Beside the wrist of a bomb disposal robot a gearmotor sticks out backward from a flat case wall. Design the can that covers it.

The motor is 32 mm across and 92 mm long from the wall. Its eight thin wires leave its side 46 mm behind the wall and must run forward to a 7 mm hole in the wall, 19.5 mm from the motor's axis at -80 degrees. The wall is 3 mm thick and has two 3.4 mm holes, 21 mm from the axis at -57 and 22 degrees, reached from inside the case. Angles run counter-clockwise, looking into the can's mouth. The forearm swings past and leaves the can a radius of 22 mm about the motor's axis; only at the angles of these three holes, toward the wall, is there room for more.

The can carries no load but gets knocked, rained on and hosed. It must come off so that the motor can be changed. One for each robot, 40 a year.

A round can with a side channel and two lugs would need a mould or several set-ups on a mill. At 40 a year I print it in PA12, which also takes knocks well.

The bore is 33 mm, 0.5 mm clear of the motor all round. The side wall is 2.5 mm and the end 3 mm. That makes the can 38 mm across, 3 mm clear of the forearm. At 96 mm long it leaves 1 mm behind the motor. The closed end is rounded to 5 mm.

The wires can't pass between motor and wall, so a channel 8 mm wide runs along the can at -80 degrees. It is 50 mm deep from the mouth, enough to reach the wires' outlet at 46, and its own wall is 1.5 mm.

Two 7 mm lugs, 10 mm long, stand at the wall's holes. Their 2.3 mm pilot holes take 2.9 mm tapping screws from inside the case, so no screw head is exposed to the hose. Both screws stand on one side and can't press the whole rim to the wall, so the mouth is bedded on elastic sealant, channel and lugs included. To change the motor, the sealant is cut with a thin blade, and it is laid afresh afterwards.

The model, in CadQuery:

```python
"""Motor pod."""

from math import cos, radians, sin
import cadquery as cq


def polar(r, angle):
    return r * cos(radians(angle)), r * sin(radians(angle))


PILOT = 2.3  # for 2.9 tapping screws
ROLL_MOTOR_LENGTH = 92
PRINT_WALL = 3
POD_R, POD_SCREW_ANGLES = 19, (-57, 22)
POD_DUCT_R, POD_DUCT_ANGLE = 19.5, -80
MOTOR_POD_L = ROLL_MOTOR_LENGTH + 4

pod_screws = [polar(POD_R + 2, angle) for angle in POD_SCREW_ANGLES]


def duct(width, depth):
    """A slot from the pod's axis to the duct's centre, running down from the mouth."""
    return (
        cq.Workplane("XY")
        .center(*polar(POD_DUCT_R / 2, POD_DUCT_ANGLE))
        .slot2D(POD_DUCT_R + width, width, POD_DUCT_ANGLE)
        .extrude(-depth)
    )


# A can behind the roll case; z = 0 is its mouth.
can = cq.Workplane("XY").circle(POD_R).extrude(-MOTOR_POD_L).faces("<Z").edges().fillet(5)
can = can.union(cq.Workplane("XY").pushPoints(pod_screws).circle(7 / 2).extrude(-10))
can = can.cut(cq.Workplane("XY").circle(POD_R - 2.5).extrude(PRINT_WALL - MOTOR_POD_L))
can = can.cut(cq.Workplane("XY").pushPoints(pod_screws).circle(PILOT / 2).extrude(-8))

can = can.union(duct(11, 52)).cut(duct(8, 50))
can = can.cut(cq.Workplane("XY").circle(POD_R - 2.5).extrude(-53))

result = can
```
